Design the front half of a bench generator's case; it carries the controls. Measure x from the middle, y back from the front plinth, z up from the bench.

- Rear cover: meets you on an arc in side view through (y 46, z 2), (67, 80) and (114, 152), 203 mm wide. Its tongue, 3 long and 1.4 thick, enters your edge.
- M4 screws from behind: chassis at x ±88, z 28, seating at y 5; cover at x ±83, z 134, seating at y 108. They come out for service.
- Controls: a 45° face through y 42.6, z 85.9 takes a 120.2 × 90.2 × 0.5 label. At its centre is an M10 potentiometer with a 3 mm locating tab 11 to the right. Rockers 44 either side snap into 12.9 × 19.8 openings, 3 mm thick with the label.

Rockers are pressed with 6 N. The case is wiped with ethanol. Stay behind y −50. 1,500 a year.

A curved front with this many seats, 1,500 times a year, pays for a mould, so it is ABS, painted afterwards. The mould opens front to back, and the sides are drafted 0.6° from the joint.

Walls are 3 mm. The label lies in a pocket 121 × 91 and 3 deep, which gives it 0.4 of play all round and protects its edges. The pocket's lower wall runs along the mould's pull so that it releases. Its floor is 2.5 thick: with the 0.5 label that makes the 3 mm the rockers snap into.

The screws come out for service, so they turn in brass inserts, set hot into Ø5.6 × 8 seats in Ø10 bosses. The bosses are cored deeper, to keep thick plastic from sinking the face. Coring alone is not enough: where they meet the face their walls are still about 3 thick, against a usual limit of 1.8 (60% of the face's 3), so sink marks could show through the paint. So the back of the face has a groove round each boss, up to 2 wide and 1 deep, and the core runs as deep into the face. That leaves the face 2 thick there, and the thickest spot of a square joint is 2 + 3²/(4 × 2) = 3.1 across; a 1.8 wall on the full 3 would make it 3.3. The upper bosses meet the face aslant, and there the two are about equal, 3.8 and 3.6.

Inside the rear edge a rebate 3.15 deep leaves a 1.45 lip, with 0.15 of play over the tongue. The potentiometer's holes, 10.2 and 3.2, are drilled.

The part in build123d (millimetres):

```python
"""Bezel."""

from functools import cache
from math import cos, radians, sin, tan
from build123d import *

CASE_W, CASE_D, CASE_TOP, CASE_LOW = 203, 182, 152, 2
WALL, DRAFT = 3, tan(radians(0.6))
EDGE_R, CROSS_R = 4.5, 5
SEAM = [(46, CASE_LOW), (67, 80), (114, CASE_TOP)]  # y, z of the arc on which the two meet
LAP, LAP_T, LAP_PLAY = 3, 1.4, 0.15  # the shell's tongue in the bezel
NOSE_Y, NOSE_SIDE_Y, CHIN_Z, CHIN_SIDE_Z, CHIN_SLOPE = -25, -17, 9, 16, 12
PANEL = Plane(origin=(0, 40.5, 88), x_dir=(1, 0, 0), z_dir=(0, -1, 1))
ARCH = [(95, -0.3), (-10, 6), (-105, -1)]  # v, h of the arched face
SUNK_W, SUNK_Z, SUNK_SIDE_Z, SUNK_R = 141, 37.5, 42, 4
WINDOW_W, WINDOW_L, WINDOW_DEEP, WINDOW_R = 121, 91, 3, 3
OVERLAY_T = 0.5
ROCKER_U = 44
ROCKER_W = 12.9
ROCKER_L = 19.8
POT_HOLE, POT_TAB_HOLE, POT_TAB_U = 10.2, 3.2, 11
BOSS_D, INSERT_D, INSERT_DEEP, M4_CLEAR = 10, 5.6, 8, 4.5  # seats for M4 heat-set inserts
LOW_BOSS_X, LOW_BOSS_Z, TOP_BOSS_X, TOP_BOSS_Y, TOP_BOSS_Z = 88, 28, 83, 108, 134
GROOVE_W, GROOVE_DEEP = 2, 1  # in the back of the face, round each boss
FRONT_Y = 5


def across(y):
    """The upright plane at y, drawn on in x and z; its normal points to the front."""
    return Plane.XZ.offset(-y)


def side_planes(way, inset):
    """The drafted sides of the bezel (way -1) or the shell (way 1)."""
    lean = (SEAM[2][0] - SEAM[0][0]) / (CASE_TOP - CASE_LOW)
    return [Plane(origin=(side * (CASE_W / 2 - inset), *SEAM[0]), z_dir=(side, way * DRAFT, -way * DRAFT * lean)) for side in (1, -1)]


def top_z(way, inset, y):
    return CASE_TOP - inset - way * DRAFT * (y - SEAM[2][0])


def low_z(way, inset, y):
    """The case is open below, so its room runs on downward."""
    return -60 if inset else CASE_LOW + way * DRAFT * (y - SEAM[0][0])


@cache
def hood(way, inset, back=CASE_D):
    """The drafted box with round upper edges."""
    with BuildPart() as part:
        with BuildSketch(Plane.YZ):
            Polygon(*[(y, low_z(way, inset, y)) for y in (0, back - inset)], *[(y, top_z(way, inset, y)) for y in (back - inset, 0)], align=None)
        extrude(amount=CASE_W, both=True)
        for plane in side_planes(way, inset):
            split(bisect_by=plane, keep=Keep.BOTTOM)
        roof = part.faces().sort_by(Axis.Z)[-1]
        fillet(roof.edges().sort_by(Axis.Y)[1:], EDGE_R - inset)
    return part.part


@cache
def behind_seam(shift=0):
    with BuildPart() as part:
        with BuildSketch(Plane.YZ), Locations((shift, 0)):
            with BuildLine(mode=Mode.PRIVATE) as line:
                ThreePointArc(*SEAM)
                Polyline(SEAM[2], (SEAM[2][0], 250), (300, 250), (300, -100), (SEAM[0][0], -100), SEAM[0])
            add(Face(line.wire()))
        extrude(amount=CASE_W, both=True)
    return part.part


@cache
def bezel_form(inset=0):
    """The bezel's outside, or with inset its room: arched face, bowed nose, chin and plinth."""
    half, back = CASE_W / 2, SEAM[2][0] + 10 + inset
    arch = [(p.Y, p.Z) for p in (PANEL.from_local_coords((0, v, h - inset)) for v, h in ARCH)]
    with BuildPart() as part:
        with BuildSketch(Plane.YZ):
            Polygon(*[(y, low_z(-1, inset, y)) for y in (-40, back)], *[(y, top_z(-1, inset, y)) for y in (back, -40)], align=None)
            with BuildLine():
                ThreePointArc(*arch)
                Polyline(arch[2], (-60, arch[2][1]), (-60, 170), (arch[0][0], 170), arch[0])
            make_face(mode=Mode.SUBTRACT)
        extrude(amount=half + 5, both=True)
        with BuildSketch():  # the nose, bowed in plan
            with BuildLine():
                bow = ThreePointArc((-half - 6, NOSE_SIDE_Y + 1 + inset), (0, NOSE_Y + inset), (half + 6, NOSE_SIDE_Y + 1 + inset))
                Polyline(bow @ 1, (half + 6, -60), (-half - 6, -60), bow @ 0)
            make_face()
        extrude(amount=CASE_TOP, both=True, mode=Mode.SUBTRACT)
        with BuildSketch(across(inset)):  # the chin, over the plinth
            with BuildLine():
                bow = ThreePointArc((-half - 6, CHIN_SIDE_Z + 1 + inset), (0, CHIN_Z + inset), (half + 6, CHIN_SIDE_Z + 1 + inset))
                Polyline(bow @ 1, (half + 6, -90), (-half - 6, -90), bow @ 0)
            make_face()
        extrude(amount=60, dir=(0, -cos(radians(CHIN_SLOPE)), sin(radians(CHIN_SLOPE))), mode=Mode.SUBTRACT)
        cross = [e for e in part.edges() if e.length > CASE_W and e.center().Z > CHIN_Z - 1 and e.center().Y < back - 1]
        root = min(cross, key=lambda e: e.center().Z)
        fillet([e for e in cross if e is not root], CROSS_R - inset)
        fillet(part.edges().sort_by_distance(root.center())[0], 1 + inset)
        for plane in side_planes(-1, inset):
            split(bisect_by=plane, keep=Keep.BOTTOM)
        sides = [part.faces().sort_by(Axis.X)[k] for k in (0, -1)]
        fillet([e for f in sides for e in f.edges() if e.center().Y < back - 1 and e.center().Z > low_z(-1, inset, -40) + 0.1], EDGE_R - inset)
    return part.part


@cache
def sunk_middle(inset=0):
    """The flat middle of the face; its walls are drafted along y."""
    with BuildPart() as part:
        for y, flare in ((-40, 3.2), (SEAM[2][0] + 6, -0.5)):
            half, drop = SUNK_W / 2 + inset + flare, inset + 2 * flare - 5
            with BuildSketch(across(y)) as outline:
                with BuildLine():
                    bow = ThreePointArc((-half, SUNK_SIDE_Z - drop), (0, SUNK_Z - drop), (half, SUNK_SIDE_Z - drop))
                    Polyline(bow @ 1, (half, 170), (-half, 170), bow @ 0)
                make_face()
                fillet(outline.vertices().sort_by(Axis.Y)[:2], SUNK_R + inset)
        loft(ruled=True)
        split(bisect_by=PANEL.offset(-inset))
    return part.part


@cache
def window(inset=0):
    """The pocket for the overlay; its lower wall lies along the mould's pull."""
    with BuildPart() as part:
        for rise in (0, WINDOW_DEEP + 1):
            ramp = 1.15 * rise + 0.4 * inset
            with BuildSketch(PANEL.offset(rise - WINDOW_DEEP - inset)), Locations((0, 0.3 * inset - ramp / 2)):
                RectangleRounded(WINDOW_W + 2 * inset + 0.2 * rise, WINDOW_L + 1.4 * inset + ramp, WINDOW_R + inset)
        loft(ruled=True)
    return part.part


WINDOW_FLOOR = PANEL.offset(-WINDOW_DEEP)
PANEL_T = WALL - OVERLAY_T  # with the overlay, as thick as the rockers snap into
BOSSES = [(s * x, y, z) for x, y, z in ((LOW_BOSS_X, FRONT_Y, LOW_BOSS_Z), (TOP_BOSS_X, TOP_BOSS_Y, TOP_BOSS_Z)) for s in (-1, 1)]


@cache
def bezel_skin():
    return bezel_form() - sunk_middle() - window()


@cache
def bezel_room():
    return bezel_form(WALL) - sunk_middle(WALL) - window(PANEL_T)


@cache
def make_bezel(drilled=True):
    with BuildPart() as bosses:  # cored down to the wall
        for x, y, z in BOSSES:
            for d, length, taper, mode in ((BOSS_D, 35, -0.6, Mode.ADD), (M4_CLEAR + 0.3, 35, 0.5, Mode.SUBTRACT), (INSERT_D, INSERT_DEEP, 0, Mode.SUBTRACT)):
                with BuildSketch(across(y)), Locations((x, z)):
                    Circle(d / 2)
                extrude(amount=length, taper=taper, mode=mode)
        add(bezel_form(WALL / 2), mode=Mode.INTERSECT)
    with BuildPart() as grooves:  # round the bosses and under their cores, against sink marks
        for x, y, z in BOSSES:
            with BuildSketch(across(y)), Locations((x, z)):
                Circle(BOSS_D / 2 + GROOVE_W + 0.5)  # the tapers take up the 0.5
            extrude(amount=35, taper=0.6)
        # The room, moved forward and up, goes equally deep into the upright nose and the slope
        add(Pos(0, -GROOVE_DEEP, 0.4 * GROOVE_DEEP) * bezel_form(WALL), mode=Mode.INTERSECT)
    with BuildPart() as part:
        add(bezel_skin())
        add(bezel_room(), mode=Mode.SUBTRACT)
        add(behind_seam(), mode=Mode.SUBTRACT)
        add(hood(-1, WALL - LAP_T - LAP_PLAY) & behind_seam(-LAP - LAP_PLAY), mode=Mode.SUBTRACT)
        add(grooves.part, mode=Mode.SUBTRACT)
        add(bosses.part)
        with BuildSketch(WINDOW_FLOOR):
            with Locations((-ROCKER_U, 0), (ROCKER_U, 0)):
                Rectangle(ROCKER_W, ROCKER_L)
            if drilled:
                Circle(POT_HOLE / 2)
                with Locations((POT_TAB_U, 0)):
                    Circle(POT_TAB_HOLE / 2)
        extrude(amount=-PANEL_T, mode=Mode.SUBTRACT)
    return part.part


result = make_bezel()
```
